Under each motor of a spraying multicopter sits its speed controller. This part encloses it, cools it and carries the motor. Datum: motor axis, at the top of a flat floor plate; x along the arm, outward.

- Controller: board 40 mm wide, from x = −77 to 48; heat block from x = −44 to 30, 36 mm wide. Overall height is 19.3 mm up to the heat face. Three capacitors, 12.5 mm across at x = −70, rise 7.2 mm above that face.
- It is potted, and gives off roughly 40 W in hover.
- The motor has a flat foot, 80 mm across, with a 29 mm bore. From 8 mm above its seat a 104 mm can spins.
- Four M4 bolts at (±22, ±27.5) run from the arm's mount through floor and housing into the motor. They pass on 245 N and 10 N m.
- Three motor leads in 6.5 mm sleeves cross at x = −9, 0 and 9, y = 26.6.
- The floor plate has M3 holes at (−50, ±27).
- Spray and washing. Quantity: 3,600 a year.

The part is heat sink, lid and motor seat at once, so it must be metal with a thin, shaped wall. At 3,600 a year that suits die casting in A380.

The shell is 134 × 66 mm with a 2.2 mm wall. Its roof is flat, 23 mm above the floor. The heat block touches the underside, 20.8 mm up, which leaves 1.5 mm below the controller. Round its bore, the motor's foot lies over two thirds of the block, so heat goes straight through the roof into the foot, and along the shell into the open air.

The capacitors are taller, so the inner end rises into a hump of 31 mm. It stands 59 mm from the axis at the top, 7 mm outside the spinning can. Raising the whole roof would only lift the motor.

Bosses grow out of the side walls round the four bolts and carry the clamping force from floor to roof. The thin shell is not squeezed. Two more bosses take the M3 threads.

Walls and bosses have 1.5° of draft toward the open underside, so the die needs no slides. Holes are drilled afterwards.

The part in CadQuery (millimetres):

```python
"""Controller housing. z = 0 is the axis of the arm's tube; the top of the floor plate lies at z = 26."""

import math
import cadquery as cq

PHASE_X = (-9, 0, 9)
PHASE_Y = 26.6
PHASE_HOLE = 6.5
POD_X, POD_W, POD_Z, POD_WALL, HUMP = (-82, 52), 66, (26, 49), 2.2, (-59, 57)
POD_BOLTS = [(x, y) for x in (-22, 22) for y in (-27.5, 27.5)]
POD_SCREWS = [(-50, -27), (-50, 27)]
PITCH = {3: 0.5, 4: 0.7, 5: 0.8, 6: 1, 8: 1}
CLEAR = {3: 3.4, 4: 4.5, 5: 5.5, 6: 6.6, 8: 9}


def on_floor():
    return cq.Workplane("XY", origin=(0, 0, POD_Z[0]))


def tapped(points, size, length):
    """A thread of that length; the core hole goes three pitches further."""
    thread = on_floor().pushPoints(points).circle(size / 2).extrude(length)
    core = on_floor().pushPoints(points).circle((size - PITCH[size]) / 2).extrude(length + 3 * PITCH[size])
    return thread.union(core)


def pod_outline():
    (left, right), y = POD_X, POD_W / 2
    points = [(left, -y), (right - 13, -y), (right, 14 - y), (right, y - 14), (right - 13, y), (left, y)]
    wire = on_floor().polyline(points).close().val()
    return wire.fillet2D(6, wire.Vertices())


POD_DRAFT = 1.5


def pod_body(inset=0):
    profile = pod_outline()
    if inset:
        profile = profile.offset2D(-inset)[0]
    body = on_floor().newObject([profile]).toPending().extrude(HUMP[1] - POD_Z[0] - inset, taper=POD_DRAFT)
    step = (
        cq.Workplane("XZ", origin=(0, 50, 0))
        .polyline([
            (HUMP[0] - inset, HUMP[1] + 1),
            (HUMP[0] + 3 - inset, POD_Z[1] - inset),
            (60, POD_Z[1] - inset),
            (60, HUMP[1] + 1),
        ])
        .close()
        .extrude(100)
        .edges("|Y").edges("<Z").edges("<X")
        .fillet(2 + inset)
    )
    return body.cut(step).faces(">Z").edges().fillet(3 - inset)


def pod_room():
    """The inside of the controller housing, between its bosses."""
    # the bosses run out through the side walls
    centres = [(x, y + math.copysign(4.2, y)) for x, y in [*POD_BOLTS, *POD_SCREWS]]
    bosses = cq.Sketch().push(centres).rect(7.6, 16).reset().vertices().fillet(3.7)
    return pod_body(POD_WALL).cut(on_floor().placeSketch(bosses).extrude(24, taper=-POD_DRAFT))


housing = (
    pod_body()
    .cut(pod_room())
    .cut(on_floor().pushPoints(POD_BOLTS).circle(CLEAR[4] / 2).extrude(26))
    .cut(tapped(POD_SCREWS, 3, 9))
    .cut(
        cq.Workplane("XY", origin=(0, 0, POD_Z[1]))
        .pushPoints([(x, PHASE_Y) for x in PHASE_X])
        .circle(PHASE_HOLE / 2)
        .extrude(-6)
    )
)

result = housing
```
